A motor's 6 mm round cable leaves through a window in its top, and this part covers the window and grips the cable. The datum is the flat top, midway between two M2.5 threads that lie 12 mm to each side; x runs toward the motor's rear. The window is 13 mm wide, from x = −3.5 to 5.5. The flat is 37.8 mm wide and ends at x = 8.5. It is level up to x = −3.5, from where heights are measured; behind that it is a cast wall that falls by 1° toward the rear and lies 0.19 mm lower at x = 7. The cable leaves forward, toward −x, over a 1 mm rubber pad that is to be squeezed by 0.25 mm. A cable tie round the jacket, 2.5 mm wide and reaching 7.15 mm above the flat, starts at x = −3.5 and must bear against this part when the cable is tugged. Nothing may stand more than 11 mm above the flat. Dust must stay out, and the motor runs warm. 10,000 a year.

Cover and strain relief are one moulding, so two screws do both jobs. PA6-GF30 stays stiff on a warm motor, so the clamp doesn't slacken as a softer plastic would.

- **Block:** 32 mm wide and 8 mm high with 1.5 mm walls. Its rear edge at x = 7 covers the window with 1.5 mm to spare.
- **Tunnel:** 6.5 mm long, from x = −3.5 out through a collar. Three ribs, 0.9 mm wide, reach down to 5.75 mm above the flat. The squeezed pad fills 0.75 mm, so the 6 mm jacket is pressed to 5 mm.
- **Tug:** the tie stops against the tunnel's inner end, so a pull doesn't reach the solder joints. A pocket in the roof clears the tie and leaves 0.8 mm of roof.
- **Screws:** 2.9 mm holes in sunk pockets with 2.6 mm floors, on bosses tied to the side walls.
- **Dust:** the hood is bedded in neutral-cure silicone of the alkoxy type, which doesn't corrode the copper inside, as oxime types can. Dry, it would leave a corner about 1 mm across open on each side of the tunnel, between jacket, pad and wall, and up to 0.19 mm under the rear edge, where the base is level and the motor's top falls away. A 2 mm bead is pressed in under the jacket along each side of the pad; its section of 3.1 mm² fills the corner's 2.4 mm². A 1.5 mm bead goes round the hood's base and across the feet of the tunnel's walls to meet them. The hood is screwed down before the silicone skins, and what squeezes out is wiped off. The silicone cures from the tunnel's mouth inward, 6.5 mm deep, in about a week, and the ribs hold the cable meanwhile. To reach the solder joints later, the hood must be cut free.

All walls have draft and the tool parts at the base, so there are no side cores.

The part in CadQuery (millimetres):

```python
"""Cable hood, bedded in silicone when it is fitted."""

from math import atan2, cos, degrees, radians, sin, tan
import cadquery as cq

wall_draft, core_draft = 1, 2
out_flange_t = 9.5
housing_l = 47
in_flange_t = 5.5
front_cap_l = 11
stack_l = 33
hood_at, hood_front, hood_knee, hood_chamfer = 109.5, -7.5, 3.5, 3.5
hood_half, hood_top_half, hood_side_h, hood_h, hood_wall = 16, 8, 3.5, 8, 1.5
hood_collar_r, hood_collar_l, hood_edge_r = 4.8, 2.5, 0.4
hood_screw_y = 12
hood_hole = 2.9
hood_cbore = 5.5
hood_floor = 2.6
cable_d = 6
clamp_w, clamp_l, clamp_bite, clamp_draft, clamp_pitch, clamp_ribs, tunnel_wall = 0.9, 5, 1, 5, 2.1, 3, 1.3  # ribs in the hood's tunnel
pad_t = 1
pad_squeeze = 0.25
strap_room_l, strap_room_w, strap_room_h = 2.8, 5, 0.7  # in the hood's roof, over the cable tie
strap_w = 2.5
in_flange_at = out_flange_t + housing_l
motor_at = in_flange_at + in_flange_t
stack_at = motor_at + front_cap_l
rear_cap_at = stack_at + stack_l
tunnel_end = rear_cap_at - hood_at
cable_h = pad_t - pad_squeeze + cable_d / 2  # the cable's axis above the flat


def rounded(length, width, near_r, far_r):
    """A rectangle with corner radii near_r toward -y and far_r toward +y."""
    return (
        cq.Sketch()
        .rect(length, width)
        .vertices("<Y")
        .fillet(near_r)
        .reset()
        .vertices(">Y")
        .fillet(far_r)
        .reset()
    )


def flared(length, width, near_r, far_r, height):
    """A rounded block on z = 0 that widens by the wall draft toward z = height."""
    grow = abs(height) * tan(radians(wall_draft))
    end = rounded(length + 2 * grow, width + 2 * grow, near_r + grow, far_r + grow)
    return (
        cq.Workplane("XY")
        .placeSketch(rounded(length, width, near_r, far_r), end.moved(cq.Location(cq.Vector(0, 0, height))))
        .loft()
    )


def hood_shape(inset):
    """The hood's faceted block, smaller by inset; x along the motor, z up, origin between the screws."""
    shoulder = degrees(atan2(hood_h - hood_side_h, hood_half - hood_top_half))
    half, top = hood_half - inset, hood_h - inset
    knee, crown = hood_side_h - inset * tan(radians(45 - shoulder / 2)), hood_top_half - inset * tan(radians(shoulder / 2))
    side = [(half, 0), (half - knee * tan(radians(wall_draft)), knee), (crown, top)]
    front, rear = hood_front + inset, hood_knee + hood_chamfer - inset
    lean = top * tan(radians(wall_draft))
    profile = (
        cq.Workplane("XZ")
        .polyline([(front, 0), (rear, 0), (rear - lean, top), (front + lean, top)])
        .close()
        .extrude(2 * hood_half, both=True)
    )
    return (
        cq.Workplane("YZ", origin=(front, 0, 0))
        .polyline(side + [(-y, z) for y, z in side[::-1]])
        .close()
        .extrude(rear - front)
        .intersect(profile)
        .faces(">X")
        .edges("not <Z")
        .chamfer(hood_chamfer - inset / 2)
        .edges("not <Z")
        .fillet(hood_edge_r)
    )


def arch(r, centre, x):
    """A round-topped opening or collar that stands on z = 0, with drafted legs."""
    lean = radians(2 * wall_draft)
    y, z = r * cos(lean), centre + r * sin(lean)
    foot = y + z * tan(lean)
    return (
        cq.Workplane("YZ", origin=(x, 0, 0))
        .moveTo(-foot, 0)
        .lineTo(foot, 0)
        .lineTo(y, z)
        .threePointArc((0, centre + r), (-y, z))
        .close()
    )


hood_screws = [(0, -hood_screw_y), (0, hood_screw_y)]


def hood_outside():
    nose = hood_front - hood_collar_l
    beyond_nose = (
        cq.Workplane("XZ")
        .polyline([(nose, 0), (nose + hood_h * tan(radians(core_draft)), hood_h), (nose - 1, hood_h), (nose - 1, 0)])
        .close()
        .extrude(hood_half, both=True)
    )
    collar = (
        arch(hood_collar_r, cable_d / 2, hood_front + 0.5)
        .extrude(-(hood_collar_l + 1))
        .cut(beyond_nose)
        .faces("<X")
        .edges("not <Z")
        .fillet(1)
    )
    # The screws' pockets are round toward the crown and square toward the sides
    pocket = flared(hood_cbore, hood_cbore, hood_cbore / 2 - 0.1, 1, hood_h).translate((0, hood_screw_y, hood_floor))
    return hood_shape(0).union(collar).cut(pocket).cut(pocket.mirror("XZ"))


# Bosses for the screws, tied to the side walls, and the walls of the cable's tunnel
flare = hood_h * tan(radians(wall_draft))
boss_w = hood_cbore + 2.4
boss_l = hood_screw_y / 2 + boss_w
boss = (
    cq.Workplane("XY", origin=(0, 1.25 * hood_screw_y, 0))
    .slot2D(boss_l, boss_w, 90)
    .workplane(offset=hood_h)
    .slot2D(boss_l + 2 * flare, boss_w + 2 * flare, 90)
    .loft()
)
tunnel_w = cable_d + 2 * tunnel_wall
tunnel_walls = (
    cq.Workplane("XY", origin=(tunnel_end - flare - cable_d / 2, 0, 0))
    .rect(cable_d, tunnel_w)
    .workplane(offset=hood_h)
    .rect(cable_d + 2 * flare, tunnel_w + 2 * flare)
    .loft()
)
room = hood_shape(hood_wall).cut(boss).cut(boss.mirror("XZ")).cut(tunnel_walls)

hood = hood_outside().cut(room)

# A pocket in the roof clears the cable tie
strap_room = flared(strap_room_l, strap_room_w, 0.5, 0.5, -cable_d / 2)
hood = hood.cut(strap_room.translate((tunnel_end + strap_w / 2, 0, hood_h - hood_wall + strap_room_h)))
hood = hood.cut(arch(cable_d / 2, cable_h, tunnel_end + 0.5).extrude(-(tunnel_end - hood_front + hood_collar_l + 1)))

# Ribs across the tunnel bite into the cable's jacket and clamp it against the pad
rib_h = clamp_bite + 0.1
rib_flare = rib_h * tan(radians(clamp_draft))
rib = (
    cq.Workplane("XY", origin=(0, 0, cable_h + cable_d / 2 - clamp_bite))
    .rect(clamp_w, clamp_l)
    .workplane(offset=rib_h)
    .rect(clamp_w + 2 * rib_flare, clamp_l + 2 * rib_flare)
    .loft()
)
for k in range(clamp_ribs):
    hood = hood.union(rib.translate((tunnel_end - clamp_w - k * clamp_pitch, 0, 0)))

hood = hood.cut(cq.Workplane("XY").pushPoints(hood_screws).circle(hood_hole / 2).extrude(hood_h))

result = hood
```
